Please design the pressure piece of a cable gland on top of a robot's turntable. It pushes a rubber plate, Ø65.6 and 8 mm thick, down into a Ø64 bore 7 mm deep, and stays there.

The bore lies in the middle of a round cast boss, Ø88, with a flat milled top. From the bore's axis, four M4 threads, 7.5 mm deep, stand at (±35, ±14). The rubber pushes back with some 1 kN.

Through the middle runs a Ø45 bundle of cables. While they are being fitted, a Ø34.2 plug has to pass beside a Ø13 cable with this piece already in place. The hall is dusty and dry, and 400 are needed a year.

A flat ring is enough: it meets the boss when the rubber is down to 7 mm, so the squeeze sets itself and the fitter cannot overdo it.

The hole is Ø50, as plug and cable need 47.2 mm side by side. That still leaves the ring 7 mm of overlap on the rubber all round. Outside it matches the boss at Ø88, which gives 4 mm of metal beyond the 4.5 mm screw holes.

Thickness follows from the long gaps between screws, 70 mm. About 380 N of the rubber's push falls on each. On a strip 19 mm wide and 4 thick, taken as a straight beam, that makes some 66 MPa. The ring's curve adds some twist, but S235 yields at 235. It is laser-cut, deburred and painted.

The model, in CadQuery:

```python
"""J1 gland ring."""

import cadquery as cq

CLEAR = {3: 3.4, 4: 4.5, 5: 5.5, 6: 6.6, 8: 9, 10: 11}


def corners(x, y):
    return [(x, y), (-x, y), (-x, -y), (x, -y)]


GLAND_BOSS = (88, 7)
GLAND_RING = (50, 4)
GLAND_SCREWS = corners(35, 14)

thickness = GLAND_RING[1]

result = (
    cq.Workplane("XY")
    .circle(GLAND_BOSS[0] / 2)
    .circle(GLAND_RING[0] / 2)
    .pushPoints(GLAND_SCREWS)
    .circle(CLEAR[4] / 2)
    .extrude(thickness)
)
```
